Closes the far end of a screw-driven slide and supports the screw there.
- Datum: channel's end face y = 0, its underside z = 0, centre line x = 0. The channel is 42 wide, extruded aluminium, up to 450 long.
- M3 threads in the channel's end: x = ±17.75, z = 5 and 17.
- Steel ball screw: axis z = 29; its 5 mm journal projects 5 mm and carries a 625 bearing (5 x 16 x 5), pressed on. The other end is fixed, so this one must float.
- Cover strip: underside z = 41, with 3.4 mm holes at x = ±9, y = 5.
- A rubber buffer of 22 x 13 is glued to the inner face round the screw, and passes on 120 N when the slide is driven against it.
- Thickness at most 12. Two per machine, 100 a year.

Steel screw and aluminium channel grow differently: 450 mm x 11e-6 x 20 K = 0.1 mm. The bearing therefore slides in its seat. I make the fitted 16 mm bore 5.5 mm deep for a bearing 5 mm wide. An 11 mm relief, 1 mm deeper, keeps the turning inner ring off the floor.

The cap is a 42 x 41 x 10 mm block of 6061, milled so that bore and screw holes share one setting. 3.5 mm of floor remains behind the relief. The four channel screws pass right through and share the buffer's 120 N.

The top edge ends at z = 41 to carry the strip, on two M3 threads 5.5 mm deep. They run down beside the bearing seat with about 1 mm of metal left, so they can't go deeper or closer together. The four corners of its outline are rounded by 2 mm.

The part in CadQuery (millimetres):

```python
"""End cap."""

import cadquery as cq

M3_PITCH = 0.5
M3_CLEAR = 3.4
LEAD_IN = 0.4


def grid(first, second):
    return [(a, b) for a in first for b in second]


def about(middle, size):
    return middle - size / 2, middle + size / 2


SLIDE_W = 42
SLIDE_COVER = 41
SCREW_Z = 29
CAP_L = 10
CAP_SCREWS = grid(about(0, 35.5), (5, 17))
SEAT_D = 16
BEARING_W = 5


def tap(d, depth, pitch):
    """A blind tapped hole, as drilled, going down from the origin."""
    core = d - pitch
    drilled = depth + 3 * pitch
    return (
        cq.Workplane("XZ")
        .polyline([
            (0, 0),
            (d / 2, 0),
            (d / 2, -depth),
            (core / 2, -depth),
            (core / 2, -drilled),
            (0, -drilled - 0.18 * core),
        ])
        .close()
        .revolve(360, (0, 0, 0), (0, 1, 0))
    )


front = cq.Workplane("XZ")

cap = (
    cq.Workplane("XY")
    .box(SLIDE_W, CAP_L, SLIDE_COVER, centered=(True, False, False))
    .edges("|Y")
    .fillet(2)
)

# bearing seat with its lead-in
cap = (
    cap.copyWorkplane(front)
    .pushPoints([(0, SCREW_Z)])
    .hole(SEAT_D, BEARING_W + 0.5)
    .edges(cq.selectors.NearestToPointSelector((0, 0, SCREW_Z)))
    .chamfer(LEAD_IN)
)

cap = (
    cap.copyWorkplane(front)
    .pushPoints([(0, SCREW_Z)])
    .hole(11, BEARING_W + 1.5)
    .copyWorkplane(front)
    .pushPoints(CAP_SCREWS)
    .hole(M3_CLEAR, CAP_L)
)

# cover screws
for x in about(0, 18):
    cap = cap.cut(tap(3, 5.5, M3_PITCH).translate((x, CAP_L / 2, SLIDE_COVER)))

result = cap
```
